A drone's power converter is a box, 132 mm wide and 310 mm long outside, that slides down between rubber buffers into a basket. Two like shells wrap its sides, and this is one of them. Take the box's underside and the middle of its long side as datum. A foot 20 mm high and a lid skirt from 248 to 268 mm fill the inside, both 129 × 306.4 mm, with pilot holes for 3.5 mm tapping screws at ±125 mm, 11 and 257 mm up. An 8 mm lock pin enters the long side at 202 mm. At the bottom a ramp on the foot, 17 mm wide and 20 mm high, must stay exposed and flush. The 15 kg box is carried by its lid, so the shells hold up the foot and all that stands on it. The inside is assembled before the shells go on. Rain and spray; 120 a year.

Since the inside is finished first, the shell must come on from the side. It is a U: one long wall with half of each end, 268 mm high, folded from 1.5 mm 5052-H32 with two bends. Its holes are symmetrical about the middle, so the same part turned round closes the other side, with a 0.4 mm gap between the two.

The 1.5 mm sheet brings the outside to 132 × 310 over a foot of 129, with 0.3 mm to spare at each end. Four 4 mm holes take the tapping screws. Lifted with a 2 g jerk, 15 kg pulls with 294 N; the two shells share it over four lower screws, 74 N each.

A 9 mm hole lets the lock pin in with 0.5 mm all round. A notch 17.6 wide and 20.3 high leaves the ramp exposed. Everything is cut flat by laser, and powder coat keeps the weather off.

CAD program (CadQuery, mm):

```python
"""Converter shell."""

import cadquery as cq

TAPPER_CLEAR = 4
BASKET_WALL = 3
LOCK_Z = 205
PIN_HOLE = 9
RAMP_W = 17
PACK_W = 132
PACK_L = 310
PACK_H = 268
SHELL_T, FOOT_H, PACK_SCREWS, PACK_SCREW_Z = 1.5, 20, (-125, 125), 11
BEND_R = 2
BACK_X = 0.2


def block(x0, x1, width, r):
    """A full-height block, centred on y, with its upright edges at x1 rounded."""
    return (
        cq.Workplane("XY", origin=(x0, 0, 0))
        .box(x1 - x0, width, PACK_H, centered=(False, True, False))
        .edges("|Z and >X")
        .fillet(r)
    )


x = PACK_W / 2
wall = cq.Workplane("YZ", origin=(x, 0, 0))

shell = block(BACK_X, x, PACK_L, BEND_R + SHELL_T).cut(
    block(BACK_X, x - SHELL_T, PACK_L - 2 * SHELL_T, BEND_R)
)
shell = (
    shell.copyWorkplane(wall)
    .pushPoints([(s, z) for s in PACK_SCREWS for z in (PACK_SCREW_Z, PACK_H - PACK_SCREW_Z)])
    .circle(TAPPER_CLEAR / 2)
    .cutBlind(-SHELL_T)
)
shell = (
    shell.copyWorkplane(wall)
    .center(0, LOCK_Z - BASKET_WALL)
    .circle(PIN_HOLE / 2)
    .cutBlind(-SHELL_T)
)
shell = (
    shell.copyWorkplane(wall)
    .center(0, (FOOT_H + 0.3) / 2)
    .rect(RAMP_W + 2 * 0.3, FOOT_H + 0.3)
    .cutBlind(-SHELL_T)
)

result = shell
```
